- Closes the lower part of a grease-filled chain case that hangs in the middle of a dredging auger.
- Datum: the auger's axis. The chain runs round it at 66 mm outer radius and is 42 mm wide.
- Two upright side walls, inner faces 54 mm apart, reach 81 mm ahead of, behind and below the axis. All joints with them must be tight.
- The case's foot lies overhead, its underside 135 mm above the axis.
- A drain boss, 22 mm across with an M14 thread, sits at the lowest point.
- Sludge and small stones flow past outside; a screen stands 118 mm ahead.
- Water pressure of 5 m; steel walls, painted afterwards.
- Yearly need: 30.

The chain needs a closed trough that takes little of the sludge's way. A single strip bent to a U does it: 54 mm wide to fit between the walls, with both legs running up to the foot. It is 3 mm S235, laser-cut and rolled, and can be seal-welded to the steel walls.

Its outside lies 78 mm from the axis and its inside 75, which leaves 9 mm round the chain for slack and grease. The side walls stand 3 mm proud of it, a ledge for the weld along the whole edge.

A plain half-round would give the drain boss no flat seat. The bends therefore have an inside radius of 63 mm, which leaves a flat 24 mm long at the bottom for the 22 mm boss. A 14 mm hole there lets the grease out at the lowest point. The rounded corners also let stones slide past.

The model, in build123d:

```python
"""Chain guard. The band that closes the case between its walls, seal-welded to them and to the foot"""

from math import atan2, degrees, tan
from build123d import *

HOOD_R = 135
CASE_PLUG = 14
GUARD_Y = 27
GUARD_T = 3
GUARD_R = 78
GUARD_BEND = 63


def folded(plane, t, r, *stations):
    """Sheet bent along a line of stations (x, y, from, to) in the plane; it lies left of the line, and reaches from..to square to it."""
    points = [Vector(*s[:2]) for s in stations]
    ways = [(b - a).normalized() for a, b in zip(points, points[1:])]
    turns = [0, *(atan2(a.cross(b).Z, a.dot(b)) for a, b in zip(ways, ways[1:])), 0]
    radii = [r + t * (turn > 0) for turn in turns]
    setback = [radius * tan(abs(turn) / 2) for radius, turn in zip(radii, turns)]
    lifted = lambda p, z: Vector(p.X, p.Y, z)
    solids = []
    for k, way in enumerate(ways):
        left = Vector(-way.Y, way.X)
        a, b = points[k] + way * setback[k], points[k + 1] - way * setback[k + 1]
        (a0, a1), (b0, b1) = stations[k][2:], stations[k + 1][2:]
        solids.append(Solid.extrude(Face(Wire.make_polygon([lifted(a, a0), lifted(b, b0), lifted(b, b1), lifted(a, a1)])), left * t))
        if abs(turns[k + 1]) > 1e-6:
            sense = 1 if turns[k + 1] > 0 else -1
            edge = Face(Wire.make_polygon([lifted(b, b0), lifted(b + left * t, b0), lifted(b + left * t, b1), lifted(b, b1)]))
            solids.append(Solid.revolve(edge, degrees(abs(turns[k + 1])), Axis(b + left * sense * radii[k + 1], (0, 0, sense))))
    return plane * solids[0].fuse(*solids[1:]).clean()


def rod(d, start, way, length):
    return Solid.make_cylinder(d / 2, length, Plane(start, z_dir=way))


Z = Vector(0, 0, 1)

r, w = GUARD_R, (-GUARD_Y, GUARD_Y)
with BuildPart() as guard:
    add(folded(Plane.XZ, GUARD_T, GUARD_BEND, (-r, HOOD_R, *w), (-r, -r, *w), (r, -r, *w), (r, HOOD_R, *w)))
    add(rod(CASE_PLUG, (0, 0, -r), Z, GUARD_T), mode=Mode.SUBTRACT)

result = guard.part
```
